Drive wheels of a 3.7 kg floor robot need grip on tile, wood and carpet, and on the edge of an 18 mm threshold. Design the tyre. Datum: the wheel's axis and mid-plane.
- Rim: ABS, 60 mm across and 18 wide, with a ridge round its middle, 2 wide and 1.2 high.
- Rolling diameter 70 mm; the robot's distance measurement relies on it.
- Room: a wheel arch of radius 37; a gear case 10 mm outboard of the mid-plane and a wall 11 mm inboard.
- Load: up to 18 N on the wheel, and 0.6 N·m of drive torque at its peak.
- It must not creep round the rim or come off sideways.
- Household dust, hair and damp floors.
- 600,000 a year.

A stretched-on tyre can creep on its rim and upset the distance measurement, so this one is injected in TPE directly over the ABS rim. At the peak the bond carries 0.6 N·m / 0.03 m = 20 N over some 3,400 mm², which is very little. The rim's ridge keys it sideways.

The tyre is 5 mm thick and 18 wide. Its diameter is 70 in the middle and 0.3 less at the shoulders.

Two rows of 20 grooves, 2.05 deep and about 4.4 wide, leave edges that bite on a threshold. The rows are staggered by half a pitch, so one side has a block where the other has a gap, and the wheel rolls evenly. Each row opens toward its own side, so the two mould halves draw straight off, parted on the plain band between the rows.

The model, in CadQuery:

```python
"""Tyre. Two staggered rows of tread blocks, moulded over the hub's rim.
z runs outboard along the wheel's axis, from the gear case's face; the wheel's mid-plane lies at z = -10."""

import cadquery as cq

DRAFT = 1
WHEEL_R = 35
WHEEL_W = 18
TRACK = 232
RIM_D = 60
ARM_Y = 126

outer, inner, r, blocks = TRACK / 2 + WHEEL_W / 2 - ARM_Y, TRACK / 2 - WHEEL_W / 2 - ARM_Y, RIM_D / 2, 20
middle = (outer + inner) / 2

tyre = (
    cq.Workplane("XZ")
    .polyline([
        (r - 0.1, inner),
        (WHEEL_R - 0.15, inner),
        (WHEEL_R, middle),
        (WHEEL_R - 0.15, outer),
        (r - 0.1, outer),
        (r, middle + 1),
        (r + 1.2, middle + 1),
        (r + 1.2, middle - 1),
        (r, middle - 1),
    ])
    .close()
    .revolve(360, (0, 0, 0), (0, 1, 0))
    # the two shoulders of the tread
    .edges(cq.selectors.RadiusNthSelector(-2))
    .fillet(1)
)

groove = cq.Sketch().rect(5.2, 4.4).vertices().fillet(0.8)
groove_r = WHEEL_R + 0.4


def grooves(z0, z1, start):
    """A ring of drafted grooves between the tread blocks, from their mouth at z0."""
    tool = cq.Workplane("XY", origin=(0, 0, z0)).placeSketch(groove).extrude(z1 - z0, taper=DRAFT).val()
    return (
        cq.Workplane("XY")
        .polarArray(groove_r, start, 360, blocks)
        .eachpoint(lambda loc: tool.moved(loc))
    )


tyre = tyre.cut(grooves(outer, middle + 0.6, 360 * 0.25 / blocks))
tyre = tyre.cut(grooves(inner, middle - 0.6, 360 * 0.75 / blocks))

result = tyre
```
